A drone's stabilised camera, 0.3 kg in all, hangs from this piece, which in turn hangs from four rubber dampers. The dampers are 12 mm across, with M3 threads at (±34, ±35) mm from the pan axis. The pan motor, 28 mm in diameter, lies against the underside; it has M2.5 threads 9.5 mm either side of the axis along x and a 6 mm hollow shaft through which leads pass. A round shroud of 43 mm sits round the motor, with pilot holes for 2.2 mm tapping screws 18 mm either side along x. A controller of 36 × 20 mm rests on top, centred 18 mm behind the axis. A hard landing reaches about 27 g. Outdoor use; 60 a year.

The plate links four outer points to a motor in the middle, so I draw a disc with four arms. The disc is 51 mm across, which gives the 43 mm shroud a full seat. The arms are 18 mm wide, enough for the 12 mm dampers, and the two rear ones also support the controller's corners.

At 27 g the camera pulls with 80 N, so 20 N an arm. The lever from disc to damper is 23 mm, and an 18 × 2 mm section then sees about 39 MPa. The line of screw holes across the disc sees more: two arms bend it over 35 mm, with 1400 N mm, and the holes leave 28 of its 51 mm, which makes about 74 MPa. 6061-T6 sheet of 2 mm yields at about 240 MPa and carries that easily, before counting any relief from the dampers.

The hole in the middle is 11 mm, wider than the 6 mm shaft, so the leads can bend over to the controller without lying on its edge. All other holes are plain clearance holes. The piece comes off the laser flat and needs no threads, as the dampers and the motor have them and the shroud's screws cut their own.

CAD program (CadQuery, mm):

```python
"""Gimbal plate."""

import math
import cadquery as cq

CLEAR = {2.5: 2.9, 3: 3.4, 4: 4.5, 6: 6.6}  # clearance holes
PLATE_T = 2
GIMBAL_SCREW = (34, 35)
SERVO_BORE = 6
SERVO_SCREW = 9.5
CUP_D = 43
CUP_SCREW = 18


def corners(x, y):
    return [(x, y), (-x, y), (-x, -y), (x, -y)]


plate = cq.Workplane("XY").circle(CUP_D / 2 + 4).extrude(PLATE_T)
for side in (1, -1):
    angle = side * math.degrees(math.atan2(*GIMBAL_SCREW[::-1]))
    arm = cq.Workplane("XY").slot2D(2 * math.hypot(*GIMBAL_SCREW) + 18, 18, angle).extrude(PLATE_T)
    plate = plate.union(arm)

plate = (
    plate.faces(">Z")
    .workplane(origin=(0, 0, 0))
    .hole(SERVO_BORE + 2 * 2.5)
    .pushPoints(corners(*GIMBAL_SCREW))
    .hole(CLEAR[3])
    .pushPoints([(SERVO_SCREW, 0), (-SERVO_SCREW, 0), (CUP_SCREW, 0), (-CUP_SCREW, 0)])
    .hole(CLEAR[2.5])
)

result = plate
```
